Fourteen halogen lamps of 300 W heat our process chamber, in parallel on 230 V. One conductor has to join the outer terminals of all their sockets; this is it.

The sockets stand in a circle about the chamber's axis, evenly spaced from 0°. Their outer terminals are M3 threads 83 mm from the axis, all in one plane that faces down. The supply lead arrives at 167°, between two sockets, and brings the full 18.3 A.

The other pole's conductor lies in the same plane and reaches out to 76 mm from the axis. An earthed pan closes the space 6 mm below the terminals.

The sockets are rated for 350 °C, and no air is blown through, so assume that the joints run hot for years. Allow for 150 a year.

In this heat the contact faces matter more than the conductor's resistance. Copper would oxidise under the screws, while nickel keeps a bright surface, and the supply lead can be welded to it, so no solder is needed. The sheet is of the low-carbon grade, nickel 201: above some 315 °C the carbon in the common nickel 200 slowly turns to graphite and makes it brittle, and the sockets may run at up to 350 °C.

The ring is flat, cut by laser from 1 mm sheet, with fourteen 3.4 mm holes on a radius of 83 mm for the M3 terminal screws. One closed ring replaces thirteen jumper wires and their lugs. It also feeds every lamp from two sides: 18.3 A splits into about 9.2 A each way. At a screw hole 6 - 3.4 = 2.6 mm of width remains, which gives 9.2 / 2.6 = 3.5 A/mm².

The 6 mm width is held down by the neighbours. The ring's inner edge lies 80 mm from the axis, 4 mm from the other pole. Its underside stays 5 mm above the earthed pan. The screw heads are live too and hang lower: M3 button heads, 1.65 mm high, leave 5 - 1.65 = 3.35 mm, just over the 3 mm that is usual for 230 V mains. Cap heads are 3 mm high and would leave only 2 mm, so they must not be used here.

The part in OpenSCAD (millimetres):

```openscad
// Outer bus ring, of nickel 201 sheet. Its M3 screws must have button heads.

$fn = 96;

CLEAR_3 = 3.4;
LAMP_CIRCLE_R = 78;
LAMPS = 14;
BUS_W = 6;
BUS_T = 1;
TERMINAL_R = 5;

r = LAMP_CIRCLE_R + TERMINAL_R;

module circle_of(r, count, start = 0) {
    for (k = [0 : count - 1])
        rotate(start + 360 * k / count)
            translate([r, 0])
                children();
}

module ring(r0, r1) {
    difference() {
        circle(r1, $fn = 360);
        circle(r0, $fn = 360);
    }
}

linear_extrude(BUS_T)
    difference() {
        ring(r - BUS_W / 2, r + BUS_W / 2);
        circle_of(r, LAMPS) circle(d = CLEAR_3);
    }
```
